Our quadcopter's 5.8 GHz video antenna has four equal loops round the tip of a coaxial cable. Please design the loop. Each should be about one wavelength round, counting its path to the cable's axis at both ends.

The cable's tip is 3.7 mm across. The shield ends 0.4 mm below the feed point, and a cap joined to the core starts 0.4 mm above it. One end of the loop is soldered to the shield, the other to the cap. The loops stand at 90 degree steps, each tilted 27 degrees about its own centre line, and a jig holds all four for soldering. The plastic housing leaves a radius of 13.9 mm from the axis, and the loops must carry themselves without touching it. 8,000 a year.

At 5.8 GHz a wavelength is 300 / 5.8 = 51.7 mm. The loop is a sector: two straight legs and an outer arc of 13.2 mm radius, 110 degrees wide. The wire is 46.1 mm long. With 2.25 mm from each end to the axis, the path comes to 50.6 mm, within about 2% of the wavelength.

Copper conducts well and solders straight to the cable. Wire of 0.8 mm is stiff enough to stand free at this size, and its outer edge reaches 13.6 mm, 0.3 mm inside the housing's limit.

The piece is one flat bend with three arcs: a 1.2 mm corner, the long arc and a second corner. At 110 degrees the loops overlap their neighbours, which stand only 90 degrees away. The tilt carries the overlapping ends past each other, and brings one leg to the shield and the other to the cap.

The model, in build123d:

```python
"""Antenna lobe."""

from math import asin, cos, degrees, radians, sin
from build123d import *

LOBE_R = 13.2
LOBE_HALF = 55
LOBE_CORNER = 1.2
LOBE_START = 2.25
LOBE_WIRE = 0.8


def turned(x, y, angle):
    a = radians(angle)
    return x * cos(a) - y * sin(a), x * sin(a) + y * cos(a)


def lobe_bends():
    """The length of a leg, then radius and angle of each bend."""
    corner = degrees(asin(LOBE_CORNER / (LOBE_R - LOBE_CORNER)))
    leg = (LOBE_R - LOBE_CORNER) * cos(radians(corner)) - LOBE_START
    return leg, [(LOBE_CORNER, 90 + corner), (LOBE_R, 2 * (LOBE_HALF - corner)), (LOBE_CORNER, 90 + corner)]


leg, bends = lobe_bends()
with BuildPart() as lobe:
    with BuildLine() as path:
        last = PolarLine(turned(LOBE_START, 0, -LOBE_HALF), leg, -LOBE_HALF)
        for radius, angle in bends:
            last = JernArc(last @ 1, last % 1, radius, angle)
        Line(last @ 1, turned(LOBE_START, 0, LOBE_HALF))
    with BuildSketch(Plane(path.line @ 0, z_dir=path.line % 0)):
        Circle(LOBE_WIRE / 2)
    sweep()

result = lobe.part
```
